The hook of a prosthetic arm tilts on a cross-shaped joint, and the same pin that it tilts on also works the lock. Positions are from the joint's middle.
- Two lugs, from 13 to 17.5 mm on each side, hold bronze bushes of 5 mm bore. The cross between them has a 5 mm bore.
- A thumb button goes on each end, held by an M3 x 8 screw through 3.2 mm of its floor. Pushing one button slides pin and buttons together by 2.5 mm, and one of them carries the lock pin.
- Free, the ends stand at -20 and +17.5 mm; locked, at -17.5 and +20 mm.
- A ball plunger in the cross, at the middle, must hold either position. Its ball reaches 0.47 mm into the bore's edge.
- Locked load: 2.4 kN, almost all at the lug on the lock pin's side.
- Splashes and sweat. 150 a year.

Locked, the shear plane lies at 13 mm, only 4.5 mm in from the pin's end, so it cuts through the M3 thread. The ring left there is 12.2 mm², and 2.4 kN makes 196 MPa of shear. Soft stainless steel such as annealed 303 would give way. 17-4PH in condition H1025 has ample strength, resists sweat, and can be turned as bought, with no hardening afterwards.

The pin is 37.5 mm long and 4.96 mm thick, which lets it slide and turn in 5 mm bores. Each end has 6 mm of thread for the button's screw, which uses 4.8.

Two grooves, 0.45 mm deep with sloping sides, lie 1.25 mm either side of the pin's middle. The ball drops into one or the other, and the slopes let a thumb push it out. They run all round, so the cross can tilt while it is free, and the ball finds the other groove at whatever angle the cross is locked.

The model, in build123d:

```python
"""Wrist axle. It slides with the lock buttons; a ball plunger rests in one of its two grooves."""

from build123d import *

PITCH = {2: 0.4, 3: 0.5, 4: 0.7, 5: 0.8, 6: 1}
RUN = 0.04
LEAD_IN = 0.3
BASE_LUG = (13, 17.5)
WRIST_LOCK_STROKE = 2.5
CUT = Mode.SUBTRACT
Z = Vector(0, 0, 1)


def outline(corners, plane=Plane.XY):
    """A sketch through corners (x, y) or (x, y, radius)."""
    area = sum(a[0] * b[1] - b[0] * a[1] for a, b in zip(corners, corners[1:] + corners[:1]))
    with BuildSketch() as sketch:
        Polygon(*[tuple(c[:2]) for c in corners[::1 if area > 0 else -1]], align=None)
        for x, y, radius in (c for c in corners if len(c) == 3):
            fillet(sketch.vertices().sort_by_distance((x, y, 0))[0], radius)
    return plane.location * sketch.sketch


def turned(profile, at=(0, 0, 0), mode=Mode.ADD):
    """Revolves (radius, z) corners about an upright axis."""
    revolve(Pos(at) * outline(profile, Plane.XZ), Axis(at, Z), mode=mode)


def rod(d, at, way, length, mode=Mode.ADD):
    add(Solid.make_cylinder(d / 2, length, Plane(origin=at, z_dir=way)), mode=mode)


def hole(d, at, way, depth, mouth=0):
    """A drilled hole; mouth is the diameter of its 90 degree countersink or lead-in."""
    rod(d, at, way, depth, CUT)
    if mouth:
        add(Solid.make_cone(mouth / 2, d / 2, (mouth - d) / 2, Plane(origin=at, z_dir=way)), mode=CUT)


def tapped(d, at, way, depth):
    """A blind thread, with its core hole three pitches deeper."""
    hole(d, at, way, depth)
    hole(d - PITCH[d], at, way, depth + 3 * PITCH[d])


def stepped(start, *steps, bore=0, edge=LEAD_IN):
    """The profile of a shaft or bush: steps of (diameter, up to z), with both ends chamfered."""
    corners, z = [], start
    for d, end in steps:
        corners += [(d / 2, z), (d / 2, end)]
        z = end
    (first, _), (last, _), r = corners[0], corners[-1], bore / 2
    inside = [(r + edge, z), (r, z - edge), (r, start + edge), (r + edge, start)] if bore else [(0, z), (0, start)]
    return [(first - edge, start), (first, start + edge), *corners[1:-1], (last, z - edge), (last - edge, z), *inside]


def detent_grooves(r, *places):
    return [c for z in places for c in ((r, z - 0.8), (r - 0.45, z - 0.35), (r - 0.45, z + 0.35), (r, z + 0.8))]


AXLE_ENDS = (-BASE_LUG[1] - WRIST_LOCK_STROKE, BASE_LUG[1])

r, profile = 2.5 - RUN / 2, stepped(AXLE_ENDS[0], (5 - RUN, AXLE_ENDS[1]))
with BuildPart() as axle:
    turned(profile[:2] + detent_grooves(r, -WRIST_LOCK_STROKE, 0) + profile[2:])
    for end, way in zip(AXLE_ENDS, (Z, -Z)):
        tapped(3, (0, 0, end), way, 6)

result = axle.part
```
